At the robot's back, behind a window in the shell, one panel carries the key switch, the breakers and the contacts for the dock. Heights are from the floor plate's top; x is across from the centre line.

It stands between the floor plate and a plate whose underside is at 210. Both have 4.5 mm holes at x ±35, 24 in front of the panel's outer face, reached only from outside the bay. The window is 96 wide, from 24 to 198.

- Key switch for a 22 mm panel hole: x 25, height 176.
- Two breakers with M10 necks: x −35 and −10, height 176.
- Fan, 60 square, holes on 50: height 129.
- Distance sensor, M22: height 81.
- Contact block, 84 wide: M4 screws at x ±34, height 41. Two M6 contact studs with nuts, 10 across flats, come through at x ±15 and must not touch the panel.

The dock can push on the block with 130 N. Sixty a year.

The panel bridges two plates 210 mm apart, so it is a channel: one face with a flange at top and bottom, folded from 2 mm steel. The flanges reach 34 mm forward and carry clinch nuts, because the screws can only come from outside the bay. At 110 mm wide it covers the window by 7 mm each side.

The dock's push decides the thickness. With hinged ends, 130 N at height 41 gives 130 × 41 × 169 / 210 = 4.3 N·m. The holes leave 59 mm of width there, or 39 mm³, so the stress is 109 MPa; the block screwed over that place stiffens it further.

The live contact studs pass through 20 mm holes, well clear of their nuts. Seven slots of 40 × 3.5 mm let the fan's air through and keep fingers out. The panel is laser-cut, tumbled and powder-coated, with no tooling for 60 a year.

The part in build123d (millimetres):

```python
"""Service panel. The origin is the foot of its outer face."""

from build123d import *

BACK = (0, 1, 0)
UP = (0, 0, 1)
SIDES = (-1, 1)
CLEAR = {3: 3.4, 4: 4.5, 5: 5.5, 6: 6.6}  # clearance holes, ISO 273 medium
CLINCH = {3: 4.2, 4: 5.4}  # holes for self-clinching nuts, which give all thin sheet its threads


def four(x, y, about=(0, 0)):
    return [(about[0] + sx * x, about[1] + sy * y) for sx in SIDES for sy in SIDES]


def mirrored(*points):
    return [(side * x, y) for side in SIDES for x, y in points]


WALL = 3
SKIRT_Z = 25
SKIRT_H = 227
PANEL_HOLE = 22.3
FLOOR_Z = 28
FLOOR_T = 6
FLOOR_TOP = FLOOR_Z + FLOOR_T
PLATE_T = 5
MIDDLE_TOP = SKIRT_Z + SKIRT_H - WALL
MIDDLE_Z = MIDDLE_TOP - PLATE_T
BAY_H = MIDDLE_Z - FLOOR_TOP
SERVICE_Y, SERVICE_W, SERVICE_T, SERVICE_FLANGE, SERVICE_SCREW = 236, 110, 2, 34, (35, 24)
SERVICE_SCREWS = mirrored((SERVICE_SCREW[0], SERVICE_Y - SERVICE_SCREW[1]))
SWITCH_Z = 210
MAIN_SWITCH_X = 25
BREAKER_X = (-35, -10)
BREAKER_THREAD = 10
REAR_SONAR_Z = 115
FAN_Z = 163
FAN_HOLES = 50
VENT_W = 3.5
VENT_PITCH = 7
VENTS = 7
BLOCK_Z = 75
BLOCK_SCREW_X = 34
CONTACT_X = 15
CONTACT_CLEAR = 20


def at(point, way=UP):
    """A place whose z axis points the given way."""
    return Location(Plane(origin=point, z_dir=way))


def shifted(points, dx=0, dy=0):
    return [(x + dx, y + dy) for x, y in points]


def holes(places, d, depth=None):
    with Locations(*places):
        Hole(d / 2, depth)


def folded_section(plane, middle_line, t, radius=None):
    """The section of folded sheet about its middle line; the inside radius is one thickness unless given."""
    with BuildSketch(plane) as section:
        with BuildLine() as line:
            FilletPolyline(*middle_line, radius=(radius or t) + t / 2)
        trace(line.edges(), line_width=t)
    return section.sketch


mid = SERVICE_T / 2
face = lambda x, z: at((x, 0, z - FLOOR_TOP), BACK)
with BuildPart() as panel:
    extrude(folded_section(Plane.YZ, [(-SERVICE_FLANGE, mid), (-mid, mid), (-mid, BAY_H - mid), (-SERVICE_FLANGE, BAY_H - mid)], SERVICE_T), amount=SERVICE_W / 2, both=True)
    holes(shifted(SERVICE_SCREWS, dy=-SERVICE_Y), CLINCH[4])
    holes([face(MAIN_SWITCH_X, SWITCH_Z), face(0, REAR_SONAR_Z)], PANEL_HOLE)
    holes([face(x, SWITCH_Z) for x in BREAKER_X], BREAKER_THREAD + 0.3)
    holes([face(side * CONTACT_X, BLOCK_Z) for side in SIDES], CONTACT_CLEAR)
    holes([face(x, z) for x, z in four(FAN_HOLES / 2, FAN_HOLES / 2, (0, FAN_Z))], CLEAR[4])
    holes([face(side * BLOCK_SCREW_X, BLOCK_Z) for side in SIDES], CLINCH[4])
    with BuildSketch(Plane.XZ):
        with Locations((0, FAN_Z - FLOOR_TOP)):
            with GridLocations(0, VENT_PITCH, 1, VENTS):
                SlotOverall(FAN_HOLES - 10, VENT_W)
    extrude(amount=SERVICE_T, mode=Mode.SUBTRACT)

result = panel.part
```
